We need the main conductor of a battery busbar, 100,000 a year. It gathers 50 A from four nickel strips and leads it to a cable.

Positions are X, Y in mm. The strips lie along X on its upper face, centred at (0, -20.5), (11.85, 0), (0, 20.5) and (11.85, 41). Each needs backing over 8.1 x 6.2 mm and brings 12.5 A from two cells, centred 11.85 mm either side of its middle. Keep a 12 mm circle clear round every cell centre, for welding.

The cable takes three M5 screws at (-34, ±8.75) and (-22.5, 0). A holder peg, 2.4 x 4.2 mm with 0.5 mm corner radii, stands at (-11.5, 0). A sensing wire is soldered on near (22, 29), on a land of at least 8 x 6 mm.

Room: X -44 to 31, Y -28 to 49, 0.45 mm thick. Loss: 0.3 W at most. No burr on the upper face; no tarnish in a year's dry storage.

Low loss in thin room points to copper: half-hard ETP strip, 0.3 mm thick. I estimate 0.24 W at 50 A; 0.2 mm would give 0.36 W and fail.

The copper runs between the cells. Arms 10.7 mm wide leave 6.5 mm to the cell centres beside them. The 27 mm body passes the cell at (0, 0) on both sides of a 15 mm opening, through two 7 mm necks totalling 4.2 mm². The long arm steps across to the last strip through a 6 mm wide link, 1.8 mm² for 12.5 A.

The screws get 5.5 mm holes and the peg a window with 0.1 mm clearance a side. The solder lug is 9 x 7 mm, and a 7.5 mm radius beside it stays 1.5 mm outside the nearest welding circle.

A compound die cuts everything in one stroke, which puts all the burr on the lower face. Brushing removes it, and nickel plating then guards against tarnish.

The part in OpenSCAD (millimetres):

```openscad
// Collector plate.

$fn = 96;

CELL_PITCH = 23.7;
ROW_PITCH = 20.5;
HALF_PITCH = CELL_PITCH / 2;
TAB_PLACES = [[0, -ROW_PITCH], [HALF_PITCH, 0], [0, ROW_PITCH], [HALF_PITCH, 2 * ROW_PITCH]];
FINGER_FREE = 6.5;  // from a cell's centre to the copper
PLATE_T = 0.3;
BODY_W = 27;
ARM_W = CELL_PITCH - 2 * FINGER_FREE;
STEP_W = 6;
CORNER_R = 0.8;
INSIDE_R = 0.4;
TONGUE_X = -40.3;
TONGUE_R = 3;
BOLT_D = 5.5;  // M5 clearance, ISO 273 medium
BOLT_SPAN = 17.5;
BOLT_PAIR_X = -34;
BOLT_MID_X = -22.5;
BOLT_PLACES = [[BOLT_PAIR_X, BOLT_SPAN / 2], [BOLT_PAIR_X, -BOLT_SPAN / 2], [BOLT_MID_X, 0]];
WINDOW_X = -11.5;
WINDOW_L = 2.6;
WINDOW_W = 4.4;
OPENING_D = 15;  // room for the electrodes round a cell's terminal
RELIEF_ANGLE = 45;
LUG_L = 9;
LUG_W = 7;
LUG_Y = 25.5;
TAB_W = 7.5;
eps = 0.01;

// The plate's outline as [x, y, radius], anticlockwise from the tongue.
function plate_corners() =
    let (
        arm = ARM_W / 2,
        body = BODY_W / 2,
        left = HALF_PITCH - arm,
        right = HALF_PITCH + arm,
        near = TAB_PLACES[0][1] - TAB_W / 2,  // both arms end flush under their outer tabs
        far = TAB_PLACES[len(TAB_PLACES) - 1][1] + TAB_W / 2,
        relief = OPENING_D / 2,  // keeps the copper off the cell beside the lug
        step = ROW_PITCH + relief,
        relief_x = HALF_PITCH + relief * tan(RELIEF_ANGLE / 2),
        lug_x = relief_x + (step - LUG_Y) / tan(RELIEF_ANGLE)
    )
    [
        [TONGUE_X, body, TONGUE_R], [TONGUE_X, -body, TONGUE_R],  // tongue
        [-arm, -body, INSIDE_R], [-arm, near, CORNER_R], [arm, near, CORNER_R], [arm, -body, INSIDE_R],  // short arm
        [right, -body, CORNER_R], [right, body, CORNER_R],  // end of the body
        [arm, body, INSIDE_R], [arm, step, INSIDE_R], [relief_x, step, relief],  // long arm and relief
        [lug_x, LUG_Y, CORNER_R], [right + LUG_L, LUG_Y, CORNER_R],  // sensing lug
        [right + LUG_L, LUG_Y + LUG_W, CORNER_R], [right, LUG_Y + LUG_W, INSIDE_R],
        [right, far, CORNER_R], [left, far, CORNER_R],  // end of the long arm
        [left, step + STEP_W, INSIDE_R], [-arm, step + STEP_W, CORNER_R], [-arm, body, INSIDE_R]  // step
    ];

function xy(corner) = [corner[0], corner[1]];
function unit(v) = v / norm(v);

// Points of the arc that rounds corner p between its neighbours a and b.
function corner_arc(a, p, b, r) =
    let (
        u = unit(a - p),
        v = unit(b - p),
        half = acos(u * v) / 2,
        centre = p + unit(u + v) * r / sin(half),
        side = u[1] * v[0] - u[0] * v[1] > 0 ? 1 : -1,  // 1 for a left turn
        start = atan2(-u[1], -u[0]) - 90 * side,
        turn = 180 - 2 * half,
        steps = ceil($fn * turn / 360)
    )
    [for (i = [0:steps])
        let (angle = start + side * turn * i / steps)
        centre + r * [cos(angle), sin(angle)]];

module rounded_polygon(corners) {
    n = len(corners);
    polygon([
        for (i = [0:n - 1])
            each corner_arc(xy(corners[(i + n - 1) % n]), xy(corners[i]),
                            xy(corners[(i + 1) % n]), corners[i][2])
    ]);
}

module hole(d) {
    translate([0, 0, -eps])
        cylinder(d = d, h = PLATE_T + 2 * eps);
}

module plate() {
    difference() {
        linear_extrude(PLATE_T)
            rounded_polygon(plate_corners());
        for (place = BOLT_PLACES)
            translate(place)
                hole(BOLT_D);
        hole(OPENING_D);  // it stays round under the tab
        translate([WINDOW_X, 0, -eps])
            linear_extrude(PLATE_T + 2 * eps)
                offset(r = INSIDE_R)
                    square([WINDOW_L - 2 * INSIDE_R, WINDOW_W - 2 * INSIDE_R], center = true);
    }
}

plate();
```
